Two of these beams span the top of a lifting tower, one on each side of its hoist shaft; 100 are needed a year. Measure x from the tower's middle and y from the shaft. The side members' inner faces are at x = ±882.9. Shaft supports join the inner face at x = ±770, and swinging arms hang from pads on the outer face, y = 291.8, at x = ±520. The more heavily loaded beam also carries one edge of the hoist motor's plate, centred at x = 402. It sees 18 kN down at x = 770, 7 kN at −770 and 8 kN at 402, with 20 kN sideways at 402 and 19 kN the other way at 770. There is room for 120 mm along y and 150 mm in height. The hall is damp and dusty.

The beam is bent both ways, so an open channel would twist; I take a closed section. A hollow section of 101.6 × 127 mm with a 4.76 mm wall, sawn to 1,765.8 mm, fits squarely between the side members and gives flat faces for everything that is welded to it.

Taken as simply supported, it sees about 4.5 kN m vertically, or 60 MPa, and at most 5.4 kN m sideways, or 83 MPa. The corners therefore stay near 143 MPa even if this beam takes the whole sideways pull, and S235 is enough. Solid bar of this size would add weight at the top of the tower for no need.

Both beams are the same piece, so the lightly loaded one is stronger than it has to be. One wall has two 12 mm holes at x = ±420. Apart from these there is only the saw cut. The holes let air out while the ends are welded shut. Their lower edges lie 39 mm above the section's inner floor, so if they stayed open in this damp hall, water could gather inside and not run out. I therefore close them with two rubber plugs per beam, 200 a year, made for a 12 mm hole in a 4.76 mm wall and pressed in after painting.

CAD program (CadQuery, mm):

```python
"""Cross beam. The origin is the beam's own middle, which lies 241 mm from the hoist shaft; z is up."""

import cadquery as cq

IN = 25.4  # bar, tube and plate are stocked in inch sizes
T5 = 4.76
WALL = T5
HEAVY = 4 * IN
POST = 4.75 * IN
POST_X = 848
OUT_X = POST_X + POST / 2
FASCIA_Z = 1995
TOP_BEAM = 5 * IN
SIDE_BEAM_W = IN
CROSS_HOLE_X = 420
CROSS_HOLE = 12
PIVOT_Z = 2045


def box_tube(length, w, h, wall=WALL):
    """A sawn hollow section along x, about its middle."""
    bore = cq.Workplane().box(length, w - 2 * wall, h - 2 * wall).edges("|X").fillet(wall)
    return cq.Workplane().box(length, w, h).edges("|X").fillet(2 * wall).cut(bore)


beam = box_tube(2 * (OUT_X - SIDE_BEAM_W), HEAVY, TOP_BEAM)

# vents for welding, plugged after painting
vents = (
    cq.Workplane("XZ", origin=(0, -HEAVY / 2, PIVOT_Z - FASCIA_Z - TOP_BEAM / 2))
    .pushPoints([(-CROSS_HOLE_X, 0), (CROSS_HOLE_X, 0)])
    .circle(CROSS_HOLE / 2)
    .extrude(-WALL)
)

result = beam.cut(vents)
```
